Design a small retainer that stops a steel cross pin from working out on the road. The pin is 12.7 mm in diameter, with a 3.2 mm hole straight through its axis, countersunk to 5 mm at both mouths. Take the crossing of the two axes as datum.

A trailer pocket's flat steel wall may lie right against the retainer on one side, square to the pin, so it needs to be thin along the pin. Across the pin there's plenty of room.

A driver takes it off and puts it back with one hand and no tools, at 10 to 70 N, many times over its life. It carries none of the lashing load, only the pin's own rattling. Expect rain and road salt. Yearly need: 20,000.

One piece of 2.5 mm spring wire does this, bent in a single plane so that it takes up only its own thickness beside the wall. The wire has 0.7 mm of play in the hole.

A straight leg goes through the pin and reaches 20 mm past its axis. The other leg passes outside the pin and has a wave that seats on it. To get there the wire must spring open by about 3.4 mm, and that is what holds it on. I estimate a pull of 16 to 24 N, at the light end of the range and still to be tested.

The tip of the wavy leg flares outwards for 13 mm, so it rides up on the pin when pushed. A neck above the wave stops the clip from going too far. The eye joining the legs is 17.5 mm across inside, for a fingertip to pull.

A wire former makes it in one pass. It is then zinc plated and baked, since plating can embrittle hard wire.

The model, in OpenSCAD:

```openscad
/*
R-clip.

The origin is the tip of the straight leg. The brief's datum is at (-0.35, 20, 0), with the
leg drawn against the hole's wall, and the pin lies along Z.
*/

$fn = 96;

CLIP_WIRE = 2.5;
CLIP_EYE_R = 10;
CLIP_BEND_R = 4;
CLIP_EYE_H = 24;  // centre of the eye, above the pin's axis
CLIP_REACH = 20;  // straight leg beyond the pin's axis
// each bend: angle (positive to the left), radius, straight after it
CLIP_EYE = [[-120, CLIP_EYE_R, 0], [-120, CLIP_EYE_R, 9.4]];
CLIP_WAVE = [[90, CLIP_BEND_R, 4.4], [-75, CLIP_BEND_R, 2.8], [85, CLIP_BEND_R, 13]];  // neck, seat, lead-in
CLIP_LEG = CLIP_REACH + CLIP_EYE_H;

eps = 0.01;  // overlap of neighbouring lengths of wire

// Straight wire along Y, between two stations.
module straight_wire(from, to) {
    translate([0, from, 0])
        rotate([-90, 0, 0])
            cylinder(h = to - from, d = CLIP_WIRE);
}

// Wire that starts at the origin along +Y and follows the bends from number i on.
module bent_wire(bends, i = 0) {
    angle = bends[i][0];
    radius = bends[i][1];
    straight = bends[i][2];
    last = i == len(bends) - 1;
    r = sign(angle) * radius;

    translate([-r, 0, 0]) {
        rotate([0, 0, angle > 0 ? 0 : 180])
            rotate_extrude(angle = angle)
                translate([radius, 0])
                    circle(d = CLIP_WIRE);

        rotate([0, 0, angle])
            translate([r, 0, 0]) {
                straight_wire(-eps, last ? straight : straight + eps);
                if (!last)
                    translate([0, straight, 0])
                        bent_wire(bends, i + 1);
            }
    }
}

union() {
    straight_wire(0, CLIP_LEG + eps);
    translate([0, CLIP_LEG, 0])
        bent_wire(concat(CLIP_EYE, CLIP_WAVE));
}
```
